Design the middle gear of a hand-driven step-up train. It spins on a fixed 1.45 mm pin. Take as datum the point where the pin's axis crosses the motor shaft's axis at 90 degrees, with depth positive toward the back. A thrust washer bears at depth 4.5 and a retaining collar waits at -2.7. The input is a spur wheel of 36 teeth, module 0.3, tip diameter 11.5 mm, 7.35 mm away, 81 degrees anticlockwise round the pin from the motor shaft as seen from the front, at depth -0.9 to -2.4; this gear must turn three times as fast. The output is a 14-tooth straight bevel pinion, module 0.45, profile shift +0.2, spanning 4.7 to 8.5 mm from the pin's axis, to be driven 2.57 times as fast again. The motor shaft's tip reaches to 2.6 mm from that axis. The torque is 6.7 N mm at most. Twenty are made a year, with no moulds.

The ratios fix the teeth: 36/3 = 12 on the input and 14 x 2.57 = 36 on the output. Both are made as one piece, so no joint has to carry the torque. Straight bevel teeth cannot be hobbed, so the gear is printed in tough resin, standing on its flat back.

The 12-tooth pinion is shifted by 0.5 against undercut, which suits the 7.35 mm centres. Its tips are cut to 4.3 mm, which keeps a printable land and clears the motor shaft's tip by 0.45 mm. Its roots are 0.15 mm deeper than standard for the wheel's long tips.

The bevel teeth run from 4.4 mm radius to the 8.1 mm rim. They are thinned by 0.12 mm and the spur teeth by 0.1 mm, because printed flanks need backlash.

The bore is printed at 1.48 mm, to be drilled to 1.5 mm, and runs the full 7 mm length to hold the gear square. A shallow dimple marks the front face.

CAD program (CadQuery, mm):

```python
"""Crown wheel. The origin is the brief's datum; z points to the front, so a depth is -z, and x runs along the motor shaft toward the motor."""

from math import acos, atan, cos, degrees, hypot, pi, radians, sin, tan
import cadquery as cq

FINGER_SLOPE = 39  # seen from the front, the fall from level of the line from the spur wheel's axle to the pin
MOTOR_ANGLE = 60  # the rise from level of the motor shaft, on the other side of the pin
EDGE = 0.1  # half the lead-in at the back of the bore
PRESSURE_ANGLE = 20
SPUR_MODULE = 0.3
PINION_TEETH = 12
PINION_SHIFT = 0.5  # against undercut
PINION_D = 4.3  # short tips, which keep a land for the printer
PINION_THINNING = 0.1  # with the wheel's, a backlash of 0.2 for the printed flanks
PINION_TOP = -2.5
PINION_ROOT = 0.15  # deeper than standard, for the wheel's long tips and the printer
CROWN_BORE = 1.5  # drilled after printing
BORE_STOCK = 0.02  # by which it is printed smaller
BEVEL_MODULE = 0.45
CROWN_TEETH = 36
BEVEL_TEETH = 14
BEVEL_SHIFT = 0.2
CROWN_THINNING = 0.12
BEVEL_RELIEF = 0.05  # off the tips of both
BEVEL_CLEARANCE = 0.25  # from tip to root, the same at heel and toe
CROWN_D = BEVEL_MODULE * CROWN_TEETH
CROWN_TOE = 4.4  # radius at which the teeth begin
CROWN_WEB = 2.2
CROWN_BACK = 4.5
DIMPLE_D = 1.4
DIMPLE_RADIUS = 3.3
DIMPLE_ANGLE = 280
DIMPLE_DEPTH = 0.1
CROWN_CONE = degrees(atan(CROWN_TEETH / BEVEL_TEETH))
CONE_LENGTH = BEVEL_MODULE * hypot(CROWN_TEETH, BEVEL_TEETH) / 2
PINION_TURN = 180 - FINGER_SLOPE + 180 / PINION_TEETH  # a tooth points at the spur wheel


def polar(radius, angle):
    return radius * cos(angle), radius * sin(angle)


def tooth_gap(workplane, module, teeth, shift, thinner=0, deeper=0):
    """The gap between two involute teeth, on +X, with a round root."""
    alpha = radians(PRESSURE_ANGLE)
    pitch = module * teeth / 2
    base = pitch * cos(alpha)
    width = module * (pi / 2 - 2 * shift * tan(alpha)) + thinner
    low, high = pitch + (shift - 1) * module - deeper, pitch + (shift + 1.2) * module
    start = max(low, base)
    flank = []
    for k in range(7):
        r = start + (high - start) * k / 6
        roll = acos(base / r)
        flank.append(polar(r, width / pitch / 2 + tan(roll) - roll - tan(alpha) + alpha))
    (x0, y0), (x1, y1) = [size * low / start for size in flank[0]], flank[-1]
    opposite = [(x, -y) for x, y in reversed(flank)]

    outline = workplane.moveTo(x0, y0)
    if low < base:
        outline = outline.lineTo(*flank[0])
    outline = (
        outline.spline(flank[1:], includeCurrent=True)
        .lineTo(high + module, 0)
        .lineTo(x1, -y1)
        .spline(opposite[1:], includeCurrent=True)
    )
    if low < base:
        outline = outline.lineTo(x0, -y0)
    return outline.threePointArc((low - module / 4, 0), (x0, y0)).close()


def cut_gaps(blank, gap, teeth):
    for k in range(teeth):
        blank = blank.cut(gap.rotate((0, 0, 0), (0, 0, 1), 360 * k / teeth))
    return blank


def toothed(height, d, teeth, shift, thinner=0, deeper=0):
    """A spur gear, with a gap on +X."""
    gap = tooth_gap(cq.Workplane("XY"), SPUR_MODULE, teeth, shift, thinner, deeper).extrude(height)
    return cut_gaps(cq.Workplane("XY").circle(d / 2).extrude(height), gap, teeth)


def bevel_gap(teeth, cone, shift, thinner):
    """One gap of a bevel gear about -Z with its apex at the origin, by Tredgold's back cone."""
    back_teeth = teeth / cos(radians(cone))
    along = cq.Vector(sin(radians(cone)), 0, -cos(radians(cone)))
    outward = cq.Vector(cos(radians(cone)), 0, sin(radians(cone)))
    sections = []
    for size in (0.4, 1.2):
        module = BEVEL_MODULE * size
        centre = along * (CONE_LENGTH * size) - outward * (module * back_teeth / 2)
        deeper = BEVEL_CLEARANCE - BEVEL_RELIEF - module / 4
        plane = cq.Plane(origin=centre, xDir=outward, normal=along)
        sections.append(tooth_gap(cq.Workplane(plane), module, back_teeth, shift, thinner, deeper).val())
    return cq.Workplane(obj=cq.Solid.makeLoft(sections, True))


def tip_slope(cone, shift):
    return tan(radians(cone) + atan(BEVEL_MODULE * (1 + shift) / CONE_LENGTH))


slope = tip_slope(CROWN_CONE, -BEVEL_SHIFT)
gap = bevel_gap(CROWN_TEETH, CROWN_CONE, -BEVEL_SHIFT, CROWN_THINNING)
pinion = (
    toothed(CROWN_WEB - PINION_TOP, PINION_D, PINION_TEETH, PINION_SHIFT, PINION_THINNING, PINION_ROOT)
    .rotate((0, 0, 0), (0, 0, 1), PINION_TURN - MOTOR_ANGLE)
    .translate((0, 0, -CROWN_WEB))
)
blank = (
    cq.Workplane("XZ")
    .polyline([
        (0, -CROWN_BACK),
        (CROWN_D / 2, -CROWN_BACK),
        *[(r, -r / slope - BEVEL_RELIEF) for r in (CROWN_D / 2, CROWN_TOE)],
        (CROWN_TOE - BEVEL_MODULE / 2, -CROWN_WEB),
        (0, -CROWN_WEB),
    ])
    .close()
    .revolve(360, (0, 0, 0), (0, 1, 0))
)
dimple = (
    cq.Workplane("XY", origin=(0, 0, -CROWN_WEB))
    .moveTo(*polar(DIMPLE_RADIUS, radians(DIMPLE_ANGLE - MOTOR_ANGLE)))
    .circle(DIMPLE_D / 2)
    .extrude(-DIMPLE_DEPTH)
)
bore = (
    cq.Workplane("XY", origin=(0, 0, -CROWN_BACK - 1))
    .circle((CROWN_BORE - BORE_STOCK) / 2)
    .extrude(CROWN_BACK - PINION_TOP + 2)
)

result = (
    cut_gaps(blank, gap, CROWN_TEETH)
    .union(pinion)
    .cut(dimple)
    .cut(bore)
    .faces("<Z")
    .edges(cq.selectors.RadiusNthSelector(0))
    .chamfer(2 * EDGE)
)
```
